A 61 g toy glider flies at about 7 m/s, pulled by two small motors. Design the propeller for the left one.

- It turns clockwise seen from behind and pulls forward.
- Shaft: plain, 1 mm in diameter, with 5 mm free from its tip back to the motor holder. Keep at least 1 mm clear of the holder.
- The motor gives 0.9 mN·m at 30,000 rpm and can reach 45,000 rpm unloaded.
- Static thrust wanted: about 0.16 N.
- The axis is 44.5 mm above the belly, on which the aircraft lands, and 62 mm from the fuselage's flank. Ground and throwing hand both need room.
- Blades will strike grass and now and then a finger. They must bend before they break.
- The propeller must push on and pull off without tools.
- 100,000 a year.

Polypropylene bends in a strike where a stiffer plastic would snap, and it injection moulds in one shot with the hub.

Two blades of 46 mm diameter leave 21 mm to the ground and 39 mm to the fuselage. A pitch of 32 mm gives 500 rev/s × 0.032 m = 16 m/s, about twice the flying speed, so thrust remains in flight. The blade angle follows that pitch from about 8.5 mm radius outward, and eases to 38° at the hub.

The chord grows to about 7 mm near 18 mm radius. Blades thin from about 1.1 mm near the hub to 0.75 mm at the tip, with a blunt 0.55 mm trailing edge. At 45,000 rpm a blade of 0.08 g pulls with about 24 N, under 10 MPa at its root.

The hub is 3.8 mm in diameter. Its bore grips the shaft on three flat lands, 0.91 mm across the inscribed circle and 3.8 mm deep. Lands yield more easily than a full bore, so hand force is enough. The hub stops 1.2 mm ahead of the holder.

The part in build123d (millimetres):

```python
"""Left propeller. The origin is on the shaft's axis, which is y; forward is -y, and z is up."""

import math
from build123d import *

SHARES = (0.01, 0.04, 0.1, 0.2, 0.33, 0.5, 0.7, 0.88, 1)
STREAMLINED = (0.16, 0.3, 0.42, 0.49, 0.5, 0.48, 0.41, 0.31, 0.25)
ARCH = (0.06, 0.25, 0.58, 0.88, 1, 0.92, 0.64, 0.26, 0)
SHAFT_D = 1
SHAFT_PRESS = 0.09  # on three lands in the hub's bore
PROPELLER_D = 46
HUB_D = 3.8
HUB_FRONT = 2
HUB_REAR = 2.8
PITCH, ROOT_ANGLE, BLADE_EDGE, HUB_BORE_DEPTH = 32, 38, 0.55, 3.8
BLADE = [(1, 2.6, 1.3), (4, 4.4, 1.15), (8.5, 5.4, 1), (13.5, 6.4, 0.95), (18, 7, 0.9), (21, 6, 0.85), (22.5, 4, 0.8),
         (PROPELLER_D / 2, 2, 0.75)]


def fair(rows, steps=3):
    """Stations on the cubic B-splines that the rows guide, so many to a row."""
    beyond = lambda a, b: [2 * u - v for u, v in zip(a, b)]
    guide = [beyond(*rows[:2]), *rows, beyond(*rows[:-3:-1])]
    stations = []
    for k in range(len(rows) - 1):
        for t in (i / steps for i in range(steps)):
            weights = ((1 - t) ** 3, 3 * t ** 3 - 6 * t * t + 4, 3 * t * (1 + t - t * t) + 1, t ** 3)
            stations.append([sum(w * v for w, v in zip(weights, column)) / 6 for column in zip(*guide[k:k + 4])])
    return [*stations, rows[-1]]


def aerofoil(nose, tail, up, thick, halves, edge, crest=0):
    """A section from nose to tail, with a round trailing edge of that thickness; a crest raises only the upper side."""
    nose, tail, up = Vector(nose), Vector(tail), Vector(up)
    heel = tail - (tail - nose).normalized() * edge / 2
    blunt = edge / 2 - halves[-1] * thick
    contour = lambda side, rise: [nose + (heel - nose) * share + up * (rise * arch + side * (half * thick + blunt * share ** 3))
                                  for share, half, arch in zip(SHARES, halves, ARCH)]
    upper, lower, steps = contour(1, crest), contour(-1, 0), [math.sqrt(share) for share in SHARES]
    spline = Edge.make_spline([*upper[::-1], nose, *lower], parameters=[*(-s for s in steps[::-1]), 0, *steps])
    return Face(Wire([spline, Edge.make_three_point_arc(lower[-1], tail, upper[-1])]))


def blade_angle(radius):
    return min(math.degrees(math.atan(PITCH / (math.tau * radius))), ROOT_ANGLE)


def blade_stations():
    return fair([(radius, chord, thick, blade_angle(radius)) for radius, chord, thick in BLADE])


hand = 1

sections = []
for radius, chord, thick, angle in blade_stations():
    ahead = Vector(0, 0, hand).rotate(Axis.X, hand * angle)
    front = Vector(0, -1, 0).rotate(Axis.X, hand * angle)
    middle = Vector(radius, 0, 0)
    sections.append(aerofoil(middle + ahead * chord / 2, middle - ahead * chord / 2, front, thick, STREAMLINED, BLADE_EDGE))
bore = (SHAFT_D - SHAFT_PRESS) / 2
with BuildPart() as screw:
    blade = loft(sections)
    add(blade.rotate(Axis.Y, 180))
    with BuildSketch(Plane.YZ):  # hub
        with BuildLine():
            Polyline((-HUB_FRONT, 0), (-HUB_FRONT, HUB_D / 2 - 0.05), (0, HUB_D / 2), (HUB_REAR, HUB_D / 2 - 0.05), (HUB_REAR, 0), close=True)
        make_face()
        fillet(vertices().group_by(Axis.X)[0].sort_by(Axis.Y)[-1], 0.7)
    revolve(axis=Axis.Y)
    with BuildSketch(Plane.XZ.offset(-HUB_REAR)):  # bore with three lands
        Circle(SHAFT_D / 2 + 0.03)
        RegularPolygon(bore, 3, major_radius=False, mode=Mode.INTERSECT)
    extrude(amount=HUB_BORE_DEPTH, mode=Mode.SUBTRACT)
    with BuildSketch(Plane.YZ):  # lead-in
        Polygon((HUB_REAR, 0), (HUB_REAR, bore + 0.3), (HUB_REAR - bore - 0.3, 0), align=None)
    revolve(axis=Axis.Y, mode=Mode.SUBTRACT)

result = screw.part
```
